- It seals the front face of a gear motor against the wall that carries it, in a pipe robot with four such motors; 80 pieces a year.
- The gearbox is 42 mm across, with a 25 mm boss in the middle and four M4 screws on a 32 mm circle at 45, 135, 225 and 315°.
- The wall has a recess 42.4 mm across and 0.8 mm deep round a 25.1 mm pilot hole. The boss bottoms in that hole when the gearbox's face is level with the wall, so the seal has 0.8 mm of height.
- Grease on one side, a dry motor space on the other.

Because the boss stops the gearbox, the gap is always 0.8 mm and the screws can't crush the seal. A compressible sheet of 1 mm is therefore squeezed by 20 per cent, whoever tightens them.

NBR stands the grease, but a ring of solid NBR doesn't fit. Rubber keeps its volume when it is squeezed, and the ring's 770 mm³ would have to go into the 697 mm³ that the recess leaves round the boss and the screws. The recess would be full at 0.88 mm, with the boss still 0.08 mm off its stop. The sheet is therefore cork bonded with NBR, 1 mm thick, whose cells give way. A laser cuts the ring from sheet; 80 a year don't pay for a punching die.

The outside is 41 mm, so the ring drops into its recess with 0.7 mm to spare all round. The inside is 25.1 mm, like the pilot hole, and lets the boss through. Four holes of 4.2 mm sit close round the M4 screws.

The part in FreeCAD (millimetres):

```python
"""Motor gasket."""

import math
import FreeCAD as App
import Part
from FreeCAD import Vector

MOTOR_BOSS = (25, 2.5)
MOTOR_PCD = 32
GASKET_D = 41
GASKET_T = 1  # cork bonded with NBR, squeezed to 0.8


def polar(r, angle):
    return r * math.cos(math.radians(angle)), r * math.sin(math.radians(angle))


MOTOR_SCREWS = [polar(MOTOR_PCD / 2, way) for way in (45, 135, 225, 315)]
PILOT_D = MOTOR_BOSS[0] + 0.1

gasket = Part.makeCylinder(GASKET_D / 2, GASKET_T)
holes = [Part.makeCylinder(PILOT_D / 2, GASKET_T)]
for x, y in MOTOR_SCREWS:
    holes.append(Part.makeCylinder(2.1, GASKET_T, Vector(x, y, 0)))
gasket = gasket.cut(holes)

result = gasket
Part.show(result)
```
